This part closes the front of a tool balancer's round case and carries the front end of its spindle; 8,000 are needed a year. Measured from the joint face and the spindle axis, the case offers a register 168 mm across and 3 mm deep, and three M5 threads on an 88 mm radius at 30, 150 and 270°. The spindle runs in a flanged bush, 13 mm outside and 10 mm long overall, whose 1.5 mm flange seats 2 mm behind the joint; a spring case, with a 28.5 mm hole that clears the flange, turns from 3 mm behind the joint. The spindle's journal bears in the bush from 3 mm in front of the joint to 3.5 mm behind it. A 55 mm dial sits 17.4 mm above the axis on an M5 shoulder screw seated 11.5 mm in front of the joint, and an adhesive label 118 mm across surrounds it. The spindle's 11-tooth pinion reaches through the cover and drives the dial's 69 inside teeth, module 0.6. In a fall arrest the bush takes up to about 4.4 kN sideways. The unit hangs indoors among swinging tools and may reach 25 mm forward of the joint.

The bush load must reach the case without shifting the spindle, so the cover locates by a spigot, not by its bolts. The spigot is 167.85 mm across, 0.15 mm under the register. The bolt holes are 5.5 mm and leave 0.5 mm, so the spigot touches first. Spigot and bush seat are machined in one set-up, which keeps them in line.

The dished shape, dial recess, hub and three lugs come from one die in A380, which 8,000 a year justifies. Most walls are 2 to 3 mm, and the faces along the die's pull have draft. The journal lies under 5 mm of the bush seat, where the arrest gives 4,400 N / (13 × 5 mm) = 68 MPa, which the alloy carries.

The 2.5 mm recess floor that holds the hub is too weak alone. The load acts at the middle of the journal's bearing, 10.5 mm behind the floor's middle, and bends the floor with 4,400 N × 10.5 mm = 46 N m. Taken as a clamped plate 50 mm across, the floor sees about 1.6 × 46,200 / (25 × 2.5²) = 470 MPa at the hub's edge, against a yield of about 160 MPa. So eight ribs inside, 3 mm thick at the top, run every 45° from the hub to the spigot. They stand as high as the joint face, 3 mm clear of the spring case, and one runs through the dial screw's boss. A rib in line with the load takes a quarter of it, 1,100 N. With its 8.2 mm share of the floor at the hub's edge it is a T of 48 mm², with a section modulus of 83 mm³, and its centroid lies 7.2 mm in front of the load. It sees 1,100 / 48 + 1,100 × 7.2 / 83 = about 120 MPa, which the alloy carries; with six ribs it would be about 155 MPa.

The label lies on a flat panel 19 mm in front of the joint. A bead round it and a ring round the dial stand 2 mm higher, so a swinging tool meets them first.

The part in FreeCAD (millimetres):

```python
"""Cover."""

import math

import FreeCAD as App
import Part
from FreeCAD import Vector

CASE_R = 87.5
DRAFT = 2
SLOPE = math.tan(math.radians(DRAFT))
STOCK = 0.5  # on cast faces that are machined
SPIGOT_R = 84
SPIGOT_H = 2.5
SPIGOT_PLAY = 0.15
LUGS = (30, 150, 270)
BOLT_R = 88
M5 = 5
M5_CLEAR = 5.5
RIM_Y, COVER_LUG_Y, COVER_LUG_R, BEAD_Y, PANEL_Y = -5, -8, 94.5, -21, -19
LABEL_R = 59
RING_R = 34
RECESS_R = 30
RECESS_Y = -11.5
COVER_HUB_Y = 2
DIAL_BOSS_Y = -2
DIAL_MODULE = 0.6
PINION_TEETH = 11
DIAL_TEETH = 69
DIAL_Z = DIAL_MODULE * (DIAL_TEETH - PINION_TEETH) / 2
COVER_BUSH = (10, 13, 10, 16, 1.5)
RIB_T, RIB_STEP = 3, 45  # thickness at the top, degrees from rib to rib
REARWARD, FORWARD = Vector(0, 1, 0), Vector(0, -1, 0)


def outline(*corners):
    """A polygon; a third number rounds that corner."""
    points = [Vector(c[0], c[1], 0) for c in corners]
    bends = []
    for i, corner in enumerate(corners):
        p = points[i]
        if len(corner) == 3:
            radius = corner[2]
            a = (points[i - 1] - p).normalize()
            b = (points[(i + 1) % len(points)] - p).normalize()
            half = a.getAngle(b) / 2
            reach = radius / math.tan(half)
            middle = p + (a + b).normalize() * (radius / math.sin(half) - radius)
            bends.append((p + a * reach, middle, p + b * reach))
        else:
            bends.append((p,))
    edges = []
    for i, bend in enumerate(bends):
        edges.append(Part.LineSegment(bends[i - 1][-1], bend[0]).toShape())
        if len(bend) == 3:
            edges.append(Part.Arc(*bend).toShape())
    return Part.Wire(edges)


def turned(*profile, z=0):
    """A solid of revolution from (radius, place along the axis)."""
    solid = Part.Face(outline(*profile)).revolve(Vector(0, 0, 0), REARWARD, 360)
    return solid.translated(Vector(0, 0, z))


def core(d, mouth, end, z=0):
    """A drafted round along Y, d across at its mouth."""
    length = abs(end - mouth)
    direction = REARWARD if end > mouth else FORWARD
    return Part.makeCone(d / 2, d / 2 - SLOPE * length, length, Vector(0, mouth, z), direction)


def lug_outline(inset):
    """The lug's outline, drawn in by inset on every side."""
    lean = (15.5 - 8) / (COVER_LUG_R - 73.5)
    drop = inset * math.hypot(1, lean)
    root, tip = 73.5 + inset, COVER_LUG_R - inset
    root_half = 15.5 - lean * inset - drop
    tip_half = 8 + lean * inset - drop
    radius = 2.5 - inset
    return outline((root, -root_half), (tip, -tip_half, radius), (tip, tip_half, radius), (root, root_half))


def cover_lugs():
    height = STOCK - COVER_LUG_Y
    top = lug_outline(height * SLOPE)
    top.translate(Vector(0, 0, height))
    lug = Part.makeLoft([lug_outline(0), top], True, True)
    lug = lug.makeFillet(1, [e for e in lug.Edges if e.CenterOfMass.z > height - 0.01])
    lug.Placement = App.Placement(Vector(0, STOCK, 0), App.Rotation(Vector(1, 0, 0), 90))
    return [lug.rotated(Vector(0, 0, 0), FORWARD, angle) for angle in LUGS]


def ribs():
    """Drafted ribs from within the hub outward, as high as the joint face."""
    top, root = RIB_T / 2, RIB_T / 2 - SLOPE * PANEL_Y
    rib = Part.Face(outline((-root, PANEL_Y), (root, PANEL_Y), (top, 0), (-top, 0))).extrude(Vector(0, 0, SPIGOT_R))
    rib = rib.translated(Vector(0, 0, COVER_BUSH[3] / 2))
    return [rib.rotated(Vector(0, 0, 0), FORWARD, angle) for angle in range(0, 360, RIB_STEP)]


def cover_casting():
    under, spigot = PANEL_Y + 2.5, SPIGOT_H
    cover = turned((0, PANEL_Y), (LABEL_R + 0.4, PANEL_Y), (LABEL_R + 1, BEAD_Y, 1.5), (67.5, BEAD_Y, 5), (77.5, RIM_Y, 3),
                   (CASE_R - 0.3, RIM_Y, 2), (CASE_R, STOCK), (SPIGOT_R + STOCK, STOCK), (SPIGOT_R + 0.4, spigot - 1), (SPIGOT_R - 0.6, spigot), (0, spigot))
    cover = cover.fuse(cover_lugs()).removeSplitter()
    room = turned((0, under), (66.5, under, 3), (75.7, RIM_Y + 3, 3), (81, RIM_Y + 3, 1), (81.5, spigot), (0, spigot))
    cover = cover.cut(room.cut(ribs()))  # the ribs are left standing

    cover = cover.fuse(turned((0, BEAD_Y), (RING_R - 0.3, BEAD_Y, 1.3), (RING_R, PANEL_Y + 0.5), (RING_R - 1, under - 0.5),
                              (RING_R - 1.5, RECESS_Y + 2.5, 3), (0, RECESS_Y + 2.5), z=DIAL_Z)).removeSplitter()
    cover = cover.cut(turned((0, BEAD_Y), (RECESS_R + 0.8, BEAD_Y), (RECESS_R, BEAD_Y + 0.8, 1), (RECESS_R - 0.5, RECESS_Y, 1),
                             (0, RECESS_Y), z=DIAL_Z))
    cover = cover.fuse([core(11, RECESS_Y + 1, DIAL_BOSS_Y, z=DIAL_Z),
                        core(21, RECESS_Y + 1, COVER_HUB_Y + STOCK)]).removeSplitter()
    return cover.cut(core(COVER_BUSH[1] - 0.7, COVER_HUB_Y + STOCK, RECESS_Y))


cover = cover_casting()

spigot_ring = Part.makeCylinder(100, 5, Vector(0, 0, 0), REARWARD).cut(
    Part.makeCylinder(SPIGOT_R - SPIGOT_PLAY / 2, 5, Vector(0, 0, 0), REARWARD))
cover = cover.cut(spigot_ring)
cover = cover.cut(Part.makeCylinder(11, 1, Vector(0, COVER_HUB_Y, 0), REARWARD))

depth = SPIGOT_H - RECESS_Y
holes = [
    Part.makeCylinder(COVER_BUSH[1] / 2, depth, Vector(0, SPIGOT_H, 0), FORWARD),
    Part.makeCylinder(M5 / 2, depth, Vector(0, SPIGOT_H, DIAL_Z), FORWARD),
]
for angle in LUGS:
    a = math.radians(angle)
    place = Vector(BOLT_R * math.cos(a), SPIGOT_H, BOLT_R * math.sin(a))
    holes.append(Part.makeCylinder(M5_CLEAR / 2, depth, place, FORWARD))
cover = cover.cut(holes)

result = cover.removeSplitter()
Part.show(result)
```
